This wall is the right side of a tracked slope mower's chassis; it carries the lift arms, the track drive and the hood's edge. Measured from the ground below the middle track wheel (x rearwards, z up), it takes 16 mm arm pins at x −281 and 35, z 294, an 8 mm actuator pin at −79, 343, and a 104 mm motor at 182, 351, whose gearbox bolts on outside with four M8 on 84 × 54 mm, centred at 192, 267 and leaning 7° forwards. An 80 mm fan blows out at 434, 396, with M4 screws on a 71.5 mm square. A rail stiffens the inner face from z 260 to 316, and the hood's skin follows a 922 mm radius about 79, −373. Five M6 bolts hold the hood, at x −395, z 305 and 385, and at x −342, −203 and −54 on a 912 mm radius about the same point. Slots take two tabs of the cross member, at −351, 306 and −370, 293, and one of the rail, at −52, 315. The track's beam is welded on outside at z 140. Across a 45° slope the track, 101 mm outboard, brings 890 N upwards and 890 N inwards at ground level. It lives in wet grass; 600 are needed a year.

The track's side load decides this part. At the rail's foot it bends the wall with 890 × (260 − 101) = 141 N m. The lower wall is 592 mm long, so 4.76 mm sheet sees 63 MPa on average. S355 has ample strength for that; the thickness is there for stiffness, since 3.42 mm sheet would bend 2.7 times as far.

Laser cutting makes the outline and most of the openings in one blank, with no tool to pay off over 600 pieces. The upper edge follows the hood 1 mm outside its skin. Behind the hood, the top folds inwards by 32 mm and down by 24 mm, which stiffens the edge over the open engine bay. Slots at both ends relieve the bend.

Four windows save mass. A ring of metal 22 mm across stays round the actuator pin at a window's edge. The motor's hole is 106 mm. In front of the fan, sixteen radial slots, at most 9 mm wide, let air out. A fingertip can still enter them, so the gauze screen between wall and fan keeps it off the blades.

The part in CadQuery (millimetres):

```python
"""Right wall. Its origin lies in the outer face at x = 0, level with the arm pins, 294 above the ground."""

import math
import cadquery as cq

TRAY_T = 2.28
PLATE = 3.42
STOUT = 4.76
STOUT_R = 5
CLEAR = {4: 4.5, 5: 5.5, 6: 7, 8: 9, 10: 11, 12: 13}  # clearance holes
SIDES = (-1, 1)
NOSE_X = -406
CHIN_Z = 257
HOOD_CENTRE = (79, -373)
HOOD_R = 923
TOP_Z, TAIL_X = 544, 524
TOP_RAIL_X, TOP_RAIL_W, TOP_RAIL_LIP = (-20, 322), 32, 24
RAIL_Z, RAIL_TAB = 316, (-52, 20)  # a side rail's top, and its tab's x and length
WALL_FRONT_X, WALL_REAR_X, WALL_FOOT_Z = -200, 392, 75
WINDOW_R = 892  # the front window follows the hood
HOOD_BOLT_R, HOOD_BOLT_X, NOSE_BOLT_X, NOSE_BOLT_Z = 912, (-342, -203, -54), -395, (305, 385)
SHOVEL_HOLE = (-327, 280)
MEMBER_TABS = ((-351, 306.29, 18, PLATE), (-370.29, 293, PLATE, 12))  # x, z, length and height
TAB_PLAY = 0.4
FAN_AT, FAN_PITCH, GRILLE_R, GRILLE_SLOTS = (434, 396), 71.5, (11, 39), 16  # 80 mm fan
SPROCKET_X = 191
SPROCKET_Z = 276
MOTOR_OFFSET = 76
MOTOR_LEAN = 7
MOTOR_D = 104
GEARBOX_BOLTS = [(x, y) for x in (-42, 42) for y in (-36, 18)]
PIVOT_Z, FRONT_PIVOT_X, REAR_PIVOT_X, PIVOT_HOLE = 294, -281, 35, 16.5
ACTUATOR_PIN = (-79, 343)
BOX_Z = 303


def polar(r, angle, centre=(0, 0)):
    return centre[0] + r * math.cos(math.radians(angle)), centre[1] + r * math.sin(math.radians(angle))


def outline(*corners):
    """A face from corners (x, y) or (x, y, radius); ("arc", x, y) bends an edge through that point."""
    edges, via, last = [], None, corners[0]
    for corner in (*corners[1:], corners[0]):
        if corner[0] == "arc":
            via = corner[1:]
            continue
        start, end = cq.Vector(*last[:2]), cq.Vector(*corner[:2])
        edges.append(cq.Edge.makeThreePointArc(start, cq.Vector(*via), end) if via else cq.Edge.makeLine(start, end))
        via, last = None, corner
    wire = cq.Wire.assembleEdges(edges)
    for x, y, radius in (c for c in corners if len(c) == 3 and c[0] != "arc"):
        wire = wire.fillet2D(radius, [min(wire.Vertices(), key=lambda v: math.hypot(v.X - x, v.Y - y))])
    return cq.Sketch().face(wire)


def tangents(circles):
    """For circles (x, y, r) listed anticlockwise: the angles at which a taut band meets and leaves each."""
    leave = [math.degrees(math.atan2(b[1] - a[1], b[0] - a[0]) - math.acos((a[2] - b[2]) / math.dist(a[:2], b[:2]))) for a, b in zip(circles, circles[1:] + circles[:1])]
    return [(a, a + (b - a) % 360) for a, b in zip(leave[-1:] + leave, leave)]


def wrap(circles):
    """The face inside a taut band round the circles."""
    corners = []
    for (x, y, r), (a, b) in zip(circles, tangents(circles)):
        corners += [polar(r, a, (x, y)), ("arc", *polar(r, (a + b) / 2, (x, y))), polar(r, b, (x, y))]
    return outline(*corners)


def side_view(x=0, z=0, y=0):
    """A plane for sketches in the machine's x and z, for a piece whose origin lies at x, z. It faces -y."""
    return cq.Plane((-x, y, -z), (1, 0, 0), (0, -1, 0))


def end_view(y=0, z=0, x=0):
    """The same for sketches in y and z. It faces +x."""
    return cq.Plane((x, -y, -z), (0, 1, 0), (1, 0, 0))


def square(centre, pitch):
    return [(centre[0] + i * pitch / 2, centre[1] + j * pitch / 2) for i in SIDES for j in SIDES]


def on_hood(x, r):
    return x, HOOD_CENTRE[1] + math.sqrt(r**2 - (x - HOOD_CENTRE[0]) ** 2)


def on_gearbox(u, v):
    """x and z of a point that lies u across and v along the line from a sprocket to its motor."""
    return polar(u, MOTOR_LEAN, polar(v, 90 + MOTOR_LEAN, (SPROCKET_X, SPROCKET_Z)))


HOOD_BOLTS = [(NOSE_BOLT_X, z) for z in NOSE_BOLT_Z] + [on_hood(x, HOOD_BOLT_R) for x in HOOD_BOLT_X]
PIVOTS_X = (FRONT_PIVOT_X, REAR_PIVOT_X)
MOTOR_AT = on_gearbox(0, MOTOR_OFFSET)


def wall_blank():
    """What both side walls share. The outer face is y = 0, and the top rail folds toward -y."""
    view, top = side_view(0, PIVOT_Z), TOP_Z - STOUT - STOUT_R
    wall = cq.Workplane(view).placeSketch(
        outline((*on_hood(NOSE_X, HOOD_R), 4), (NOSE_X, CHIN_Z, 28), (WALL_FRONT_X, CHIN_Z, 42), (WALL_FRONT_X, WALL_FOOT_Z, 15), (330, WALL_FOOT_Z, 15), (WALL_REAR_X, 150, 15),
                (WALL_REAR_X, 225, 15), (TAIL_X, BOX_Z - 1, 5), (TAIL_X, 452, 5), (411, TOP_Z + 2, 5), (TOP_RAIL_X[1] + 4, TOP_Z + 2), (TOP_RAIL_X[1] + 4, top), (TOP_RAIL_X[0] - 4, top),
                on_hood(TOP_RAIL_X[0] - 4, HOOD_R), ("arc", *on_hood(-216, HOOD_R)))
    ).extrude(STOUT)

    windows = [outline((*on_hood(-372, WINDOW_R), 10), (-372, 347, 6), (-345, 343, 20), (-339, RAIL_Z, 3), (-69, RAIL_Z, 9), (-69, 335, 4), (-79, 335), (-79, 464, 8), (-110, 469, 18),
                       (*on_hood(-120, WINDOW_R), 6), ("arc", *on_hood(-250, WINDOW_R))),
               outline((-35, 381, 6), (-35, 327, 4), (-19, 326, 7), (-19, RAIL_Z, 2), (110, RAIL_Z, 3), ("arc", 50, 359)),
               outline((-37, 424, 6), ("arc", 35, 409), (105, 370, 8), (139, 409, 25), (88, 516, 6), (-10, 516, 20), (-37, 502, 14)),
               outline((178, 512, 12), (164, 488, 12), (184, 454, 25), (298, 397, 18), (324, 410, 18), (312, 512, 8))]
    for window in windows:
        wall = wall.cut(cq.Workplane(view).placeSketch(window).extrude(STOUT))

    wall = wall.union(cq.Workplane(view).pushPoints([ACTUATOR_PIN]).circle(11).extrude(STOUT))
    reliefs = [(x + s * 2.5, top - 1) for x, s in zip(TOP_RAIL_X, SIDES)]
    wall = wall.cut(cq.Workplane(view).pushPoints(reliefs).slot2D(11, 5, 90).extrude(STOUT))  # bend reliefs

    for points, d in ((HOOD_BOLTS, CLEAR[6]), ([SHOVEL_HOLE], 16), ([(x, PIVOT_Z) for x in PIVOTS_X], PIVOT_HOLE), ([ACTUATOR_PIN], 8.3),
                      ([MOTOR_AT], MOTOR_D + 2), ([on_gearbox(*p) for p in GEARBOX_BOLTS], CLEAR[8])):
        wall = wall.cut(cq.Workplane(view).pushPoints(points).circle(d / 2).extrude(STOUT))
    for x, z, w, h in (*MEMBER_TABS, (RAIL_TAB[0], RAIL_Z - TRAY_T + PLATE / 2, RAIL_TAB[1], PLATE)):  # plug welded
        wall = wall.cut(cq.Workplane(view).pushPoints([(x, z)]).rect(w + TAB_PLAY, h + TAB_PLAY).extrude(STOUT))

    lip = outline((0, top - 1), (0, TOP_Z, STOUT_R + STOUT), (-TOP_RAIL_W, TOP_Z, STOUT_R + STOUT), (-TOP_RAIL_W, TOP_Z - TOP_RAIL_LIP),
                  (STOUT - TOP_RAIL_W, TOP_Z - TOP_RAIL_LIP), (STOUT - TOP_RAIL_W, TOP_Z - STOUT, STOUT_R), (-STOUT, TOP_Z - STOUT, STOUT_R), (-STOUT, top - 1))
    return wall.union(cq.Workplane(end_view(0, PIVOT_Z, TOP_RAIL_X[0])).placeSketch(lip).extrude(TOP_RAIL_X[1] - TOP_RAIL_X[0]))


view = side_view(0, PIVOT_Z)
wall = wall_blank().cut(cq.Workplane(view).pushPoints(square(FAN_AT, FAN_PITCH)).circle(CLEAR[4] / 2).extrude(STOUT))

fan_x, fan_z = FAN_AT
slot = cq.Workplane(view).placeSketch(
    wrap([(fan_x + GRILLE_R[0] + 4, fan_z, 1.5), (fan_x + GRILLE_R[1] - 4.5, fan_z, 4.5)])
).extrude(STOUT)
for i in range(GRILLE_SLOTS):
    wall = wall.cut(slot.rotate((fan_x, 0, fan_z - PIVOT_Z), (fan_x, 1, fan_z - PIVOT_Z), i * 360 / GRILLE_SLOTS))

result = wall
```
